Design the large gear that turns the axle of a toy robot.

It sits on a plain 2 mm steel axle, beside a wooden plate. Take the plate's outer face as zero. The gear also acts as the body's side stop: its nearest face stands at 0.3 mm and may rub on the wood around the 2.2 mm axle hole. The axle has no shoulder, and the gear is pushed along it to a gauge. It must hold by its bore.

The driver is a nylon pinion: 9 teeth, module 0.5, 20 degrees, profile shift +0.4, tip diameter 5.75, root diameter 3.2 mm, reaching from 0.5 to 6.5 mm. Centres vary between 15.95 and 16.15 mm. We want a reduction of about 6.

Worst torque on the axle is 22 mN m; normal running is below 9. No lubricant, indoor use, 20,000 a year.

With 9 teeth on the pinion, 55 here give 6.1 and a nominal distance of 16 mm. The centres vary by 0.2 mm, a lot for module 0.5, so the teeth are deep: addendum 1.4 module, with a shift of -0.4 to match the pinion. The tip diameter is 28.5 mm, which leaves 0.1 mm over the pinion's root at the closest centres.

Acetal suits dry running on nylon and wood, and it moulds well. The tooth force is 22 / 13.75 = 1.6 N, so a face of 1.5 mm is enough.

The boss is 5 mm across and 4 mm long. It stands out 1 mm toward the plate, so only this small ring rubs, and the teeth stay at least 1 mm off the wood.

The bore guides at 2 mm and then grips at 1.92 mm over its last 2.5 mm. I estimate 26 mN m of grip after the plastic has relaxed, which is to be tested.

The part in build123d (millimetres):

```python
"""Drive gear. z = 0 is the end of its boss, 0.3 mm off the plate's outer face; z points away from the plate."""

import math
from build123d import *

AXLE_D = 2
PRESS_BORE = 1.92  # tight over the scatter of moulding and axle wire
PRESS_L = 2.5  # only so much of a bore grips, so that it can be pushed on by hand
LEAD_IN = 0.3
MODULE = 0.5
PRESSURE_ANGLE = 20
BACKLASH = 0.1
ROOT_R = 0.15
GEAR_TEETH = 55
SHIFT = 0.4  # outward on the pinion, inward on the drive gear
GEAR_ADDENDUM = 1.4
GEAR_FACE = 1.5
GEAR_L = 4  # over both bosses
GEAR_THRUST_L = 1  # the boss toward the side plate
GEAR_BOSS_D = 5
UP = (Align.CENTER, Align.CENTER, Align.MIN)


def polar(radius, angle):
    return radius * math.cos(angle), radius * math.sin(angle)


def gear_sketch(teeth, shift=0, addendum=1, dedendum=1.25):
    """Involute spur teeth, the first on +x; under the base circle a flank is radial."""
    pitch = MODULE * teeth / 2
    base, root, tip = pitch * math.cos(math.radians(PRESSURE_ANGLE)), pitch + (shift - dedendum) * MODULE, pitch + (shift + addendum) * MODULE
    thickness = MODULE * (math.pi / 2 + 2 * shift * math.tan(math.radians(PRESSURE_ANGLE))) - BACKLASH / 2

    def involute(radius):
        angle = math.acos(min(base / radius, 1))
        return math.tan(angle) - angle

    def flank(radius):
        return polar(radius, thickness / (2 * pitch) + involute(pitch) - involute(radius))

    start = max(base, root - ROOT_R)
    with BuildSketch(mode=Mode.PRIVATE) as tooth:
        with BuildLine():
            Line((0, 0), flank(start))
            ThreePointArc(flank(start), flank((start + tip) / 2), flank(tip))
            mirror(about=Plane.XZ)
            Line(flank(tip), (flank(tip)[0], -flank(tip)[1]))
        make_face()
    with BuildSketch(mode=Mode.PRIVATE) as gear:
        Circle(root)
        with PolarLocations(0, teeth):
            add(tooth.sketch)
        fillet([v for v in gear.vertices() if abs(math.hypot(v.X, v.Y) - root) < 1e-4], ROOT_R)
    return gear.sketch


def press_bore(length, stop=0):
    """The bore that first guides and then grips a 2 mm shaft, which enters at z = 0; just before a stop it narrows round the shaft's chamfer."""
    guide, r, tip = AXLE_D / 2, PRESS_BORE / 2, AXLE_D / 2 - LEAD_IN
    end = [(r, length - stop - (r - tip)), (tip, length - stop), (tip, length)] if stop else [(r, length)]
    grip_from = end[0][1] - PRESS_L
    with BuildPart(mode=Mode.PRIVATE) as bore:
        with BuildSketch(Plane.XZ):
            Polygon((0, 0), (guide + LEAD_IN, 0), (guide, LEAD_IN), (guide, grip_from - LEAD_IN), (r, grip_from), *end, (0, length), align=None)
        revolve(axis=Axis.Z)
    return bore.part


outline, bore = gear_sketch(GEAR_TEETH, -SHIFT, GEAR_ADDENDUM), press_bore(GEAR_L)
with BuildPart() as gear:
    Cylinder(GEAR_BOSS_D / 2, GEAR_L, align=UP)  # its end at z = 0 is the body's thrust face on this side
    chamfer(gear.edges().filter_by(GeomType.CIRCLE), LEAD_IN)
    with BuildSketch(Plane.XY.offset(GEAR_THRUST_L)):
        add(outline)
    extrude(amount=GEAR_FACE, dir=(0, 0, 1))
    add(bore, mode=Mode.SUBTRACT)

result = gear.part
```
